The floor of a drill head's gearbox has four curved windows, 17 mm wide but 20.5 mm for 5° each side of the middle, on a 44 mm radius, and through each passes a turning 16 mm sleeve that the user can slide 25° either way from centres 90° apart. Chips must not get in at any setting, so each sleeve carries a cover along in a ring-shaped track 24.6 mm wide and 1 mm deep in the floor's underside, where neighbouring covers have to pass each other. A 19.5 mm collar on the sleeve must go through the cover at assembly, neighbouring sleeves come as near as 63.8°, and a flat carrier face of 45.5 mm diameter lies under the cover, centred on the sleeve; 1,600 covers are needed a year.

Two covers must lap inside 1 mm of depth. Spring steel 0.4 mm thick leaves 0.2 mm over and stays flat. It is laser cut from 1.4310 strip, cold rolled to 1,000 MPa, so there is no cutting tool to pay for. A small fixture bends up its lug, with 0.8 mm radius inside; hardened strip could crack there.

The shape is a 24 mm wide ring segment reaching 64.5° each way. The hole for the sleeve is 20.3 mm wide, to pass the collar, and runs 6° each way. The sleeve therefore moves 8.8° before it drags the cover, and the hole's far end is then 21.5 mm from the sleeve's axis, still hidden by the carrier's face.

With two sleeves at their furthest, 140° apart, that lag leaves the covers 122.4° apart. The ends are forked with a 17 mm round, which lets the next sleeve come in to its nearest position. With that lag, the horns of the forks still lap at the furthest, and the opening between them lies over solid floor. But the lag needs a stop: a cover lies on the carrier's face, which could otherwise take it along with no lag at all. Two covers 140° apart would leave 11° between their horns, and the end of each window open to chips by 5.9 mm. So the cover has a lug, 3 mm wide and 3 mm high, bent up into its own window from the outer side of its hole, that stops it 16.7° each side of its window's middle. The sleeve needs 16.2°, and up to 17.2° the fork stays clear of the window. Two covers are then never more than 123.4° apart, and their horns lap by at least 5.6°.

The lug needs a recess in the outer side of each window, which is asked of the floor's designer: out to the wide middle's own radius of 54.25 mm, up to 4 mm above the floor's underside, and, seen from above, from 13.3° clockwise to 23.3° anticlockwise of the window's middle, with corners of 1 mm radius at most. It lies above the cover, which keeps its full width and laps it by 1.75 mm, as at the wide middle, so the floor isn't opened beside the track.

The lug stands 0.8 mm clear of the sleeve. At assembly the cover is set 4° anticlockwise of the sleeve, and the collar then passes the lug with 1 mm to spare. Where two sleeves come near, a horn of the next cover can meet the lug and push the covers 71.1° apart. With the sleeves at 63.8°, the play in the two holes allows 81.4°. The horns are rounded to 1 mm.

The part in FreeCAD (millimetres):

```python
"""Shutter."""

from math import cos, radians, sin

import FreeCAD as App
import Part
from FreeCAD import Vector

pivot_r = 44
window_w = 17
track_w = 24.6
idler_collar_d = 19.5
shutter_t, shutter_w, shutter_slot_w, shutter_slot_angle = 0.4, track_w - 0.6, idler_collar_d + 0.8, 6
fork_angle, horn_round = 64.5, 1  # the forked ends clear the next sleeve, and their horns always lap the next cover
lug_angle, lug_r, lug_w, lug_h = 5, 52.8, 3, 3  # in the window's recess it stops the cover 16.7 degrees each side of the window's middle
bend_r = 1.2  # outside the lug's bend

Z = Vector(0, 0, 1)


def polar(r, angle):
    return Vector(r * cos(radians(angle)), r * sin(radians(angle)), 0)


def arc(start, middle, end):
    return Part.Arc(start, middle, end).toShape()


def prism(edges, depth):
    return Part.Face(Part.Wire(edges)).extrude(Z * depth)


def curved_slot(width, half_angle, depth):
    outer, inner = pivot_r + width / 2, pivot_r - width / 2
    return prism(
        [
            arc(polar(outer, -half_angle), polar(outer, 0), polar(outer, half_angle)),
            arc(
                polar(outer, half_angle),
                polar(pivot_r, half_angle) + polar(width / 2, half_angle + 90),
                polar(inner, half_angle),
            ),
            arc(polar(inner, half_angle), polar(inner, 0), polar(inner, -half_angle)),
            arc(
                polar(inner, -half_angle),
                polar(pivot_r, -half_angle) + polar(width / 2, -half_angle - 90),
                polar(outer, -half_angle),
            ),
        ],
        depth,
    )


def forked_band(width, depth):
    """A piece of a ring on the pivots' circle, with a window's round cut from each end."""
    outer, inner = pivot_r + width / 2, pivot_r - width / 2
    window_outer, window_inner = pivot_r + window_w / 2, pivot_r - window_w / 2
    return prism(
        [
            arc(polar(outer, -fork_angle), polar(outer, 0), polar(outer, fork_angle)),
            Part.makeLine(polar(outer, fork_angle), polar(window_outer, fork_angle)),
            arc(
                polar(window_outer, fork_angle),
                polar(pivot_r, fork_angle) + polar(window_w / 2, fork_angle - 90),
                polar(window_inner, fork_angle),
            ),
            Part.makeLine(polar(window_inner, fork_angle), polar(inner, fork_angle)),
            arc(polar(inner, fork_angle), polar(inner, 0), polar(inner, -fork_angle)),
            Part.makeLine(polar(inner, -fork_angle), polar(window_inner, -fork_angle)),
            arc(
                polar(window_inner, -fork_angle),
                polar(pivot_r, -fork_angle) + polar(window_w / 2, 90 - fork_angle),
                polar(window_outer, -fork_angle),
            ),
            Part.makeLine(polar(window_outer, -fork_angle), polar(outer, -fork_angle)),
        ],
        depth,
    )


# the lug's profile is drawn flat, then stood up
foot_bottom, foot_top = Vector(0.5, -bend_r, 0), Vector(0.5, shutter_t - bend_r, 0)
outside_start, outside_end = Vector(0, -bend_r, 0), Vector(-bend_r, 0, 0)
inside_start, inside_end = Vector(shutter_t - bend_r, 0, 0), Vector(0, shutter_t - bend_r, 0)
tip_outside = Vector(-bend_r, lug_h - bend_r, 0)
tip_inside = Vector(shutter_t - bend_r, lug_h - bend_r, 0)
lug = prism(
    [
        Part.makeLine(foot_bottom, outside_start),
        arc(outside_start, polar(bend_r, 225), outside_end),
        Part.makeLine(outside_end, tip_outside),
        Part.makeLine(tip_outside, tip_inside),
        Part.makeLine(tip_inside, inside_start),
        arc(inside_start, polar(bend_r - shutter_t, 225), inside_end),
        Part.makeLine(inside_end, foot_top),
        Part.makeLine(foot_top, foot_bottom),
    ],
    lug_w,
)
lug.translate(Vector(0, 0, -lug_w / 2))
lug.rotate(Vector(0, 0, 0), Vector(1, 0, 0), 90)
lug.translate(Vector(lug_r + bend_r, 0, bend_r))
lug.rotate(Vector(0, 0, 0), Z, lug_angle)

shutter = forked_band(shutter_w, shutter_t)
corners = [e for e in shutter.Edges if abs(e.tangentAt(e.FirstParameter).z) > 0.9]
shutter = shutter.makeFillet(horn_round, corners)
shutter = shutter.cut(curved_slot(shutter_slot_w, shutter_slot_angle, shutter_t))
shutter = shutter.fuse(lug).removeSplitter()

result = shutter
Part.show(result)
```
